Your part links a toothed belt to the carriage it pulls. The belt's two ends meet in a flat jaw, 36 x 20 mm, and the jaw needs a firm seat on the carriage plate.

Take y from the plate's rear face, z from the centre of the belt loop, and x from the jaw's middle. The plate has M3 clearance holes at x ±10, z 1. The jaw's underside must lie at z 6.2. Its M3 screws come down at x ±5.5, y 3 and at x 0, y 5.5.

The belt pulls with up to 80 N along x, at y 15.5. Its lower run returns underneath, with its teeth at z −8. Behind, the beam's face is at y 24. Conditions are dry, under a cover. One per machine, 150 machines a year.

The anchor sits inside the belt loop, so its thickness is whatever fits between jaw and returning belt. From z 6.2 down to −4 it is 10.2 mm thick and leaves 4 mm above the lower run's teeth. Its plan is the jaw's own, 36 x 20 mm, so the jaw is backed along its whole length; at 20 mm deep it clears the beam by 4 mm.

The belt's pull tries to turn it off the plate: 80 N × 15.5 mm = 1.24 N m, or 62 N on each of two M3 screws 20 mm apart. That is little, so 6.5 mm of thread in aluminium is enough. These threads lie at mid-thickness, outside the jaw's three, and don't meet them. The jaw's threads go right through, so they are easy to tap and to clear of chips.

It is milled from a 6061 block in two set-ups. The two holes toward the plate are drilled in a jig. No coating is needed under the cover.

The part in build123d (millimetres):

```python
"""Belt anchor. The brief's datum lies at x 17.5, y 8, z 2 here."""

import math
from build123d import *

UP = (0, 0, 1)
DOWN = (0, 0, -1)
RIGHT = (1, 0, 0)
BACK = (0, 1, 0)
CUT = Mode.SUBTRACT
PORT, PORT_WELL = 6.35, 4.5  # 1/4-28 flat-bottom liquid port, and its plain end
PITCH = {3: 0.5, 4: 0.7, 5: 0.8, 6: 1, PORT: 0.907, 12: 1.5}
CORE = {3: 2.5, 4: 3.3, 5: 4.2, 6: 5, PORT: 5.5, 12: 10.5}


def grid(us, vs):
    return [(u, v) for u in us for v in vs]


def row(middle, pitch, count):
    return [middle + pitch * (k - (count - 1) / 2) for k in range(count)]


def shifted(points, du, dv):
    return [(u + du, v + dv) for u, v in points]


def on_y(y, points):
    return [(x, y, z) for x, z in points]


def on_z(z, points):
    return [(x, y, z) for x, y in points]


BELT_PITCH = 3
BELT_LAND = 0.38
X_TEETH = 20


def pitch_radius(teeth):
    return teeth * BELT_PITCH / (2 * math.pi)


BEAM_H = 205
ARM_H = 203
X_PLATE_T = 8
X_MID = BEAM_H - ARM_H
CLAMP_TEETH = 12
CLAMP_W = 20
JAW_T = 3
CLAMP_X = row(0, CLAMP_TEETH * BELT_PITCH, 2)
CLAMP_HOLES = grid((-5.5, 5.5), (3,))
JAW_HOLES = [(0, 5.5)]
ANCHOR_X, ANCHOR_Z = 17.5, (-2, X_MID + pitch_radius(X_TEETH) - BELT_LAND - JAW_T)  # so placed, a key reaches the jaw's two outer screws between the carriage's rail blocks
ANCHOR_HOLES = grid(row(ANCHOR_X, 20, 2), (3,))


def aim(at, way, x_dir=None):
    """The place at a point whose z axis runs along way."""
    return Location(Plane(origin=at, x_dir=x_dir, z_dir=way))


def outline(corners):
    """A face from corners (u, v) or (u, v, radius)."""
    with BuildSketch() as sketch:
        Polygon(*[c[:2] for c in corners], align=None)
        for radius in sorted({c[2] for c in corners if len(c) > 2}):
            wanted = [Vector(c[:2]) for c in corners if c[2:] == (radius,)]
            fillet([v for v in sketch.vertices() if any((Vector(v) - w).length < 1e-4 for w in wanted)], radius)
    return sketch.sketch


def frame(us, vs, radius=0):
    return outline([(u, v, radius) if radius else (u, v) for u, v in ((us[0], vs[0]), (us[1], vs[0]), (us[1], vs[1]), (us[0], vs[1]))])


def prism(section, axis, span, mode=Mode.ADD):
    """Extrudes a section drawn in (y, z), (x, z) or (x, y) along "x", "y" or "z" over a span."""
    plane, way = {"x": (Plane.YZ, RIGHT), "y": (Plane.XZ, BACK), "z": (Plane.XY, UP)}[axis]
    extrude(Pos(Vector(way) * span[0]) * (plane * section), amount=span[1] - span[0], dir=way, mode=mode)


def spun(profile):
    """A solid of revolution about z from corners (r, z)."""
    with BuildPart() as solid:
        revolve(Plane.XZ * outline(profile), Axis.Z)
    return solid.part


def hole(points, way, d, depth, kind="drill", through=True, cbore=None, csk=None):
    """Holes from points along way. kind: drill, ream, tap, port, flat (flat-bottomed) or seat (bored for a bearing); a blind one ends in its drill's point."""
    steps = [(0, 0), (d / 2, 0)]
    if cbore:
        steps = [(0, 0), (cbore[0] / 2, 0), (cbore[0] / 2, cbore[1]), (d / 2, cbore[1])]
    if csk:
        steps = [(0, 0), (csk / 2, 0), (d / 2, (csk - d) / 2)]
    steps.append((d / 2, depth))
    if not through and kind in ("tap", "port", "ream"):
        d, depth = drilled(kind, d, depth)
        steps += [(d / 2, steps[-1][1]), (d / 2, depth)]
    steps.append((0, depth if through or kind in ("flat", "port", "seat") else depth + 0.3 * d))
    tool = spun(steps)
    with Locations(*[aim(p, way) for p in points]):
        add(tool, mode=CUT)


def drilled(kind, d, depth):
    """Size and depth of the drill that goes before a tap or reamer in a blind hole."""
    if kind == "ream":
        return round(d - 0.2, 1), depth + 0.8
    return CORE[d], depth + (PORT_WELL if kind == "port" else 2 * PITCH[d])


def tap(points, way, m, depth, through=False):
    hole(points, way, m, depth, "tap", through)


low, high = ANCHOR_Z
with BuildPart() as part:
    prism(frame([ANCHOR_X + x for x in CLAMP_X], (X_PLATE_T, X_PLATE_T + CLAMP_W), 1), "z", ANCHOR_Z)
    tap(on_z(high, shifted(CLAMP_HOLES + JAW_HOLES, ANCHOR_X, X_PLATE_T)), DOWN, 3, high - low, True)
    tap(on_y(X_PLATE_T, ANCHOR_HOLES), BACK, 3, 6.5)

result = part.part
```
